- When the end drawer of a table is pulled well out, its back lifts. This part holds it down, and also fixes the middle of the tabletop to the frame.
- Datum: the top's underside, on the table's centre line.
- In front, the top rail: 20 thick, with a recess in its lower 10 mm, open below, 12 deep and 50 wide between its rounded corners. It is dropped in last.
- Behind, 332.5 mm away, a cross rail with a slot 9.9 to 20.1 mm down, 12 deep and as wide.
- The drawer's upper edge runs 21.5 mm down. Its stop passes 53 mm to one side of the centre line.
- The top takes two 5 x 45 countersunk screws, 120 mm either side of the part's middle.
- Load: the open drawer, with 5 kg in it, pushes up with about 60 N, rubbing as it slides.
- 120 a year.

The drawer should meet one level surface from the top rail backwards, so the kicker is 20 mm thick like the rail. That leaves 1.5 mm above the drawer. It is a straight-grained oak strip, 50 mm wide, which keeps it well clear of the passing stop. The underside is waxed.

Stub tongues, 10 mm thick and 11 mm long, lie flush with the underside. The rear one slides into the cross rail's slot; the top rail then drops over the front one. The body is 331.5 mm long, 1 mm less than the gap, so it still goes in if the glued frame comes out slightly short.

The two screws pass up into the top. Their countersinks are 1 mm deeper than the heads need, which keeps steel away from the drawer. Sawing, routing the tongues and drilling are all it takes.

The part in CadQuery (millimetres):

```python
"""Kicker, the right way up. z = 0 is its underside, 20 mm below the top's underside; y = 0 is the middle of its length."""

import cadquery as cq

STANDS = (True, True, False)
LEG_Y = 635
BLOCK = 75
APRON_SETBACK = 7.5
APRON_T = 25
RAIL = BLOCK - 2 * APRON_SETBACK
TOP_RAIL_T, KICKER_W = 20, 50  # thicker than the 18 mm wooden buttons that hold the tabletop to the frame, so that a tipped drawer clears them
TOP_RAIL_W = 120  # its rear edge stops the drawer while a third of it is still guided
TOP_RAIL_BACK = TOP_RAIL_W - RAIL / 2
CROSS_Y = 200
END_PLAY = 1  # of cross rails, kicker and runners in the glued-up frame
KICKER_L = LEG_Y - TOP_RAIL_BACK - CROSS_Y - APRON_T / 2 - END_PLAY
GLUE_ROOM = 1
TENON_T = 10
TOP_SCREW = (5, 45)
SCREW_PLAY = 0.5
SLOT_DEPTH = 12
KICKER_SCREW_YS, KICKER_SINK = (-120, 120), 1  # they fix the top's centre line, sunk clear of the drawer


tenons = cq.Workplane("XY").box(
    KICKER_W, KICKER_L + 2 * (SLOT_DEPTH - GLUE_ROOM), TENON_T, centered=STANDS
)

kicker = (
    cq.Workplane("XY")
    .box(KICKER_W, KICKER_L, TOP_RAIL_T, centered=STANDS)
    .union(tenons)
    .faces("<Z")
    .workplane(origin=(0, 0, 0))
    .pushPoints([(0, y) for y in KICKER_SCREW_YS])
    .cskHole(TOP_SCREW[0] + SCREW_PLAY, 2 * (TOP_SCREW[0] + KICKER_SINK), 90)
)

result = kicker
```
